A microscope's slide holder, a steel sheet 1 mm thick with 3.4 mm holes, is clamped to the stage's brass carriage by two of these parts, which the user turns with bare fingers, with up to 10 N at the rim. Below each hole the carriage has an M3 thread, 7.6 mm deep and open at the bottom, where the carriage slides over a fixed surface, so nothing may come out there. They are wiped with 70% ethanol along with the stage, and 4,000 are needed a year.

This is a screw for fingers, so it needs a grip, a flat seat on thin sheet and a thread that stops short of the carriage's sliding face. I turn it in one piece from C360 brass, which cuts and knurls cleanly, and nickel-plate it.

The knurled head (the knurl is not modelled) is 8 mm across and 5.5 mm high. It stands on a 5 mm collar, 2.5 mm high, which keeps the fingertips off the holder. The collar covers the 3.4 mm hole with 0.8 mm all round.

Below the collar a neck 2.3 mm across and 1 mm long gives the thread room to run out, so the collar seats flat. The neck takes up just the sheet's thickness, so all 6 mm of M3 thread lie in the carriage, ending 1.6 mm above its underside.

10 N at 4 mm radius is 40 N mm, which clamps with about 40 / (0.2 x 3) = 67 N. In the neck that is 67 / 4.15 = 16 MPa of tension.

CAD program (build123d, mm):

```python
"""Thumbscrew."""

from build123d import *

CUT = Mode.SUBTRACT


def outline(points):
    """A sketch from corners (u, v) or (u, v, radius); a list among them is a spline on from the corner before."""
    with BuildSketch() as sketch:
        with BuildLine():
            last = points[0]
            for p in [*points[1:], points[0]]:
                run = p if isinstance(p, list) else [p]
                if run[-1][:2] != last[:2]:
                    (Spline if run is p else Line)(*[q[:2] for q in (last, *run)])
                last = run[-1]
        make_face()
        for u, v, *r in [p[-1] if isinstance(p, list) else p for p in points]:
            if any(r):
                fillet(sketch.vertices().sort_by_distance((u, v, 0))[0], r[0])
    return sketch.face()


def spin(profile, at=Pos(), mode=Mode.ADD):
    add(at * Solid.revolve(Plane.XZ * outline(profile), 360, Axis.Z), mode=mode)


def drill(holes):
    tools = []
    for h in holes:
        plane = Plane(h.at, z_dir=h.way)
        tools.append(Solid.make_cone(h.d / 2, 0, h.d / 2, plane) if h.kind == "sink" else Solid.make_cylinder(h.d / 2, h.depth, plane))
        if h.kind == "tap":
            tools[-1] += Solid.make_cylinder(round(h.d - h.pitch, 2) / 2, h.depth + 2.5 * h.pitch, plane)
    for tool in tools:
        add(tool, mode=CUT)


def steps(start, *lengths):
    """One side of a turned profile: from z = start, each (diameter, z where it ends)."""
    ends = [start] + [z for d, z in lengths]
    return [(d / 2, z) for (d, z1), z0 in zip(lengths, ends) for z in (z0, z1)]


def hollow(outer, inner=None):
    return outer + (inner or [(0, outer[0][1]), (0, outer[-1][1])])[::-1]


THUMB_SCREW = hollow(steps(-7, (3, -1), (2.3, 0), (5, 2.5), (8, 8)))
profile = THUMB_SCREW
holes = ()

with BuildPart() as piece:
    spin(profile)
    drill(holes)

result = piece.part
```
